- The upright steering shaft of a small tricycle, joining fork and handlebar.
- Datum: the centre of the fork's crown, a level 22 mm tube running across. Heights run up the steering axis.
- A ring with a 25.6 mm bore is welded round the part between 18.5 and 22.5 mm.
- Two bushes guide the part between 22.5 and 100.5 mm. Their bores are 25.9 mm once fitted.
- A loose collar from 101 mm up must be centred by the part.
- The handlebar's underside is at 113 mm. A 22 mm expanding clamp hangs from it and reaches down to 40 mm inside the part.
- Loads: 30 Nm of twist, and 48 Nm of bending from a push on one grip.
- Rain runs in from above.
- One per tricycle, 20,000 tricycles a year.

The clamp sets the bore and the bushes set the outside. A stock 25.4 x 1.5 tube has a 22.4 mm bore, 0.4 mm over the clamp. With its powder coat it keeps about 0.34 mm of play in the bushes.

Bending of 48 Nm on 636 mm³ gives 75 MPa. The clamp also presses the wall outward from inside, so I use S355 rather than mild steel.

The tube is sawn to end at 105 mm. That is 4 mm into the collar, enough to centre it, and still 8 mm below the bar. The lower end is notched over the 22 mm crown, and its front and back walls reach down beside the crown, which gives the weld a close gap and a long line.

Water that runs down inside is caught round the crown, so a 3 mm hole through the back wall at 10 mm lets it out. Notch and hole are cut in one jig.

The model, in CadQuery:

```python
"""Stem."""

import cadquery as cq

TUBE_D = 22
STEM_D, STEM_WALL, STEM_FOOT, STEM_TOP, STEM_DRAIN = 25.4, 1.5, 3, 105, 10  # a 1 inch steerer tube
WEEP_D = 3

tube = cq.Workplane("YZ").circle(TUBE_D / 2).extrude(STEM_D, both=True)
weep = cq.Workplane("XZ").center(0, STEM_DRAIN).circle(WEEP_D / 2).extrude(-STEM_D)

result = (
    cq.Workplane("XY")
    .workplane(offset=STEM_FOOT)
    .circle(STEM_D / 2)
    .circle(STEM_D / 2 - STEM_WALL)
    .extrude(STEM_TOP - STEM_FOOT)
    .cut(tube)
    .cut(weep)
)
```
